This servo gear lifts the drive from a low level to a high one, over an obstacle. It turns on a 1.5 mm pin and rests on a boss 3.6 mm across, whose face is height 0.

- Obstacle: a hood of 3.3 mm radius round the pin, up to −2.5 mm; the boss rises from it.
- One parallel axis, 9.0 mm away, holds the other gears. Low: a driving pinion, 10 teeth, module 0.3, 20°, shift +0.3, from −4.3 to −2.1 mm, with a larger wheel below −4.3. Above: a plain passing pinion of 3.93 mm radius, −2.1 to 3.4 mm. High: the driven wheel, 28 teeth, module 0.5, 22.5°, shift −0.25, from 3.4 to 6.9 mm.
- A stop face lies at 7.15 mm; leave 0.25 mm of float.
- Two screw heads, 3.2 mm across and 5.0 mm from the pin, reach up to −4.3 mm. The nearest walls stand 8.0 mm from the pin.

Stall torque is 0.07 N m. Greased, damp air, up to 40 °C. Make 100,000 a year, and keep it light.

The gear has to reach round the hood, so it is a bell: a 50-tooth wheel at the bottom, a hollow body, and an 8-tooth pinion on top. The centres give both counts. It is one acetal moulding; the fixed half of the mould cores the hollow.

The bell is 9.6 mm across with a 1 mm wall. Inside, that clears the hood by 0.5 mm. Outside, it clears the passing pinion by 9.0 − 3.93 − 4.8 = 0.27 mm, so neither diameter nor wall can grow much. A hub inside the bell runs on the boss.

The wheel is 1.6 mm thick and at rest lies 0.3 mm above the larger wheel and below the passing pinion. The upper pinion is 3.8 mm long and covers the driven wheel's whole face. It pushes with 0.07 / 0.002 = 35 N, so it has module 0.5, a positive profile shift and round roots. In PA6 that would not be enough: with one pair of teeth in contact, 32 N act across the tooth, 0.45 mm above a root 0.81 mm thick and 3.5 mm wide, which gives 6 × 32 × 0.45 / (3.5 × 0.81²) = 38 MPa, and in damp air at 40 °C PA6 yields at about 35 MPa or less. So the gear is acetal, which still bears about 50 MPa there. It weighs 0.64 g, 0.13 g more than in PA6. The model below gives the finished sizes; the mould is cut larger by acetal's shrinkage, about 2%.

The bore is 1.53 mm, and three gate scars lie sunk in the wheel's underside.

CAD program (build123d, mm):

```python
"""Second gear, moulded in acetal (POM); finished sizes. Heights are those in the closed servo: the boss's face, height 0 in the brief, lies at z = 28.2."""

from collections import namedtuple
from math import acos, cos, pi, radians, sin, tan
from build123d import *

DRAFT = 0.5
RIB_DRAFT = 1.0
EDGE_R = 0.2
LEAD_IN = 0.3
INSIDE_R = 0.3
THRUST_D = 3.6  # the bosses that the gears run against
Mesh = namedtuple("Mesh", "module pressure_angle teeth shift addendum clearance backlash wheel_thinning", defaults=[0])
MESH_2 = Mesh(0.3, 20, (10, 50), (0.3, -0.3), (1.0, 0.9), (0.35, 0.25), 0.055)
MESH_3 = Mesh(0.5, 22.5, (8, 28), (0.25, -0.25), (0.95, 0.9), (0.3, 0.2), 0.065)
ROOT_ROUND = 0.4  # in modules
GEAR_BORE = 1.53  # runs greased on its pin; ground cores, tuned at first shots
WHEEL_2, PINION_2 = (24.2, 25.8), (31.3, 35.1)
BELL_D, BELL_WALL, BELL_HUB_Z = 9.6, 1.0, 28.2
GATES, GATE_R, DIMPLE_D, DIMPLE_DEPTH = 3, 5.2, 1.2, 0.3  # the compound gears' gate scars lie sunk, off the thrust faces


def level(z):
    return Plane.XY.offset(z)


def lean(height, angle=DRAFT):
    return height * tan(radians(angle))


def disc(z, d, x=0.0):
    with BuildSketch(level(z)) as plan:
        with Locations((x, 0)):
            Circle(d / 2)
    return plan.sketch


def section(points, x=0.0):
    """Half a section, as (radius, z), about an upright axis at x."""
    with BuildSketch(Plane.XZ) as half:
        with BuildLine():
            Polyline([(x + r, z) for r, z in points], close=True)
        make_face()
    return half.sketch


def socket(d, mouth, floor, x=0.0, lead=LEAD_IN, draft=0):
    """Half section of a blind hole with a lead-in at its mouth."""
    way = 1 if floor > mouth else -1
    return section([(0, mouth), (d / 2 + lead, mouth), (d / 2, mouth + way * lead), (d / 2 - lean(abs(floor - mouth), draft), floor), (0, floor)], x)


def polar(r, angle):
    return r * cos(angle), r * sin(angle)


def teeth(z, mesh, member):
    """The pinion (member 0) or wheel (1) of a mesh: involute, with round roots. On +x the pinion has a tooth, the wheel a gap."""
    module, count, shift = mesh.module, mesh.teeth[member], mesh.shift[member]
    alpha, pitch_r = radians(mesh.pressure_angle), module * count / 2
    base_r, tip_r = pitch_r * cos(alpha), pitch_r + module * (mesh.addendum[member] + shift)
    root_r = pitch_r - module * (mesh.addendum[1 - member] + mesh.clearance[member] - shift)
    foot_r, step = root_r + module * ROOT_ROUND, 2 * pi / count
    thinning = mesh.backlash / 2 + member * mesh.wheel_thinning

    def half_angle(r):
        roll = acos(base_r / max(r, base_r))
        return (pi / 2 + 2 * shift * tan(alpha) - thinning / module) / count + tan(alpha) - alpha - tan(roll) + roll

    radii = [foot_r + (tip_r - foot_r) * k / 7 for k in range(8)]
    with BuildSketch(level(z)) as gear:
        with BuildLine():
            for k in range(count):
                at = (k + member / 2) * step
                rising = [polar(r, at - half_angle(r)) for r in radii]
                falling = [polar(r, at + half_angle(r)) for r in radii]
                Spline(rising)
                ThreePointArc(rising[-1], polar(tip_r, at), falling[-1])
                Spline(falling[::-1])
                ThreePointArc(falling[0], polar(root_r, at + step / 2), polar(foot_r, at + step - half_angle(foot_r)))
        make_face()
    return gear.sketch


def pinion(z, mesh):
    return teeth(z, mesh, 0)


def wheel(z, mesh):
    return teeth(z, mesh, 1)


def cap(plan, height, radius=EDGE_R, draft=DRAFT):
    """A drafted step or room with the edge of its far end rounded."""
    with BuildPart() as step:
        extrude(plan, height, taper=draft)
        fillet(step.faces().sort_by(Axis.Z)[-1 if height > 0 else 0].edges(), radius)
    return step.part


def running_bore(bottom, top):
    """Half section of a gear's running bore, with a lead-in where it drops on to its pin."""
    return socket(GEAR_BORE, bottom, top)


def gate_dimples(z):
    with BuildSketch(level(z)) as plan:
        with PolarLocations(GATE_R, GATES):
            Circle(DIMPLE_D / 2)
    return plan.sketch


hollow_top = PINION_2[0] - BELL_WALL
with BuildPart() as gear:
    extrude(wheel(WHEEL_2[0], MESH_2), WHEEL_2[1] - WHEEL_2[0])
    extrude(disc(WHEEL_2[1], BELL_D), PINION_2[0] - WHEEL_2[1], taper=RIB_DRAFT)
    fillet(gear.faces().sort_by(Axis.Z)[-1].edges(), INSIDE_R)
    extrude(gate_dimples(WHEEL_2[0]), DIMPLE_DEPTH, mode=Mode.SUBTRACT)
    extrude(pinion(PINION_2[0], MESH_3), PINION_2[1] - PINION_2[0])
    # The bell stands over the hood, and its hub runs on the boss
    add(cap(disc(WHEEL_2[0], BELL_D - 2 * BELL_WALL), hollow_top - WHEEL_2[0], INSIDE_R, RIB_DRAFT), mode=Mode.SUBTRACT)
    extrude(disc(BELL_HUB_Z, THRUST_D), hollow_top - BELL_HUB_Z, taper=-DRAFT)
    revolve(running_bore(BELL_HUB_Z, PINION_2[1]), Axis.Z, mode=Mode.SUBTRACT)

result = gear.part
```
